Between a robot arm's shoulder and elbow housings we need a light, stiff member, 240 a year. It sees 27 Nm of bending in the upright plane and 4 Nm of twist.

Datum is its middle; x along, y across, z up. The housings' shoulders are 172 mm apart. Their tails, 40 mm high, grip it on both sides, with inner faces at y ±15. Four M4 bolts an end cross it at 6 and 20 mm from the end, z ±14.5. Each bolt runs in a stepped spacer that takes the squeeze. The spacer enters from +y, is a press fit at 7.03 mm in the far side and 7.53 mm in the near side, and its collar rests on the near side.

A lead with a 13 x 5.2 mm plug is drawn through lengthwise. Two covers rest on it at z 20, hook under it at z −20, and are held by 2.2 mm tapping screws at x ±48, y ±7 on top.

Twist decides the form. An open channel of this size in 1.2 mm sheet, free to warp, would turn by more than 20 degrees under 4 Nm; a closed tube turns by 0.03 degrees. The tube also gives the lead a covered way, with 21.5 mm between the two rows of spacers.

The neighbours set 30 x 40 mm outside. With a 1.2 mm wall it weighs 73 g. Where the holes weaken it, the section modulus is about 1,510 mm³, so 27 Nm gives 18 MPa, far below what 6063-T6 bears.

So thin a wall can't take the bolts' squeeze, and it doesn't have to, as the spacers do. Their holes are 7.5 mm in the near wall and 7.0 mm in the far one, 0.03 mm under the spacers. Each spacer therefore slips through the first wall and tightens in both only at the end. The near holes have a small chamfer.

Four 1.75 mm holes on top take the covers' screws. The tube is sawn from stock, then drilled and reamed in a jig.

The part in build123d (millimetres):

```python
"""Upper arm beam."""

from functools import cache
from build123d import *

UPPER_ARM = 264
CORE = {2: 1.6, 2.2: 1.75, 3: 2.5, 4: 3.3, 5: 4.2}
LARGE, SMALL = (57, 51), (56, 44)
NECK_END = 46
BEAM_SCREWS = {LARGE: (6, 20), SMALL: (6,)}
BEAM_SCREW_Z = 14.5
BEAM_HOLES = {-1: 7, 1: 7.5}
SPACER_ROOT = 0.2
BEAM_W, BEAM_H, BEAM_WALL, TUBE_R = 30, 40, 1.2, 0.3
SHELL_SCREW_AT = 0.28
SHELL_SCREW_Y = 7
UPPER_BEAM = UPPER_ARM - 2 * NECK_END
Y = Vector(0, 1, 0)
Z = Vector(0, 0, 1)
UP = (Align.CENTER, Align.CENTER, Align.MIN)
CUT = Mode.SUBTRACT


def aimed(spots, into, depth=0):
    return [Plane(Vector(s) + into * depth, z_dir=into).location for s in spots]


def drill(spots, into, diameter, depth):
    with Locations(*aimed(spots, into)):
        Cylinder(diameter / 2, depth, align=UP, mode=CUT)


def sink(spots, into, mouth, diameter):
    with Locations(*aimed(spots, into)):
        Cone(mouth / 2, diameter / 2, (mouth - diameter) / 2, align=UP, mode=CUT)


def beam_bolts(actuator, start, z):
    """Each passes through a spacer, which takes its squeeze off the tube."""
    return [(start + x, s * BEAM_SCREW_Z, z) for x in BEAM_SCREWS[actuator] for s in (-1, 1)]


def shell_screws(length, z, sides=(1,)):
    return [(s * round(length * SHELL_SCREW_AT), k * SHELL_SCREW_Y, z) for s in (-1, 1) for k in sides]


def beam_holes(length, front):
    return [(s * (length / 2 - x), BEAM_W / 2, z) for s, actuator in ((-1, front), (1, LARGE)) for x, z, _ in beam_bolts(actuator, 0, 0)]


def beam(length, front):
    with BuildPart() as part:
        with BuildSketch(Plane.YZ):
            RectangleRounded(BEAM_W, BEAM_H, TUBE_R)
            Rectangle(BEAM_W - 2 * BEAM_WALL, BEAM_H - 2 * BEAM_WALL, mode=CUT)
        extrude(amount=length / 2, both=True)
        drill(beam_holes(length, front), -Y, BEAM_HOLES[1], BEAM_WALL)
        sink(beam_holes(length, front), -Y, BEAM_HOLES[1] + 2 * SPACER_ROOT, BEAM_HOLES[1])
        drill(beam_holes(length, front), -Y, BEAM_HOLES[-1], BEAM_W)
        drill(shell_screws(length, BEAM_H / 2, (-1, 1)), -Z, CORE[2.2], BEAM_WALL)
    return part.part


@cache
def make_upper_arm_beam():
    return beam(UPPER_BEAM, LARGE)


result = make_upper_arm_beam()
```
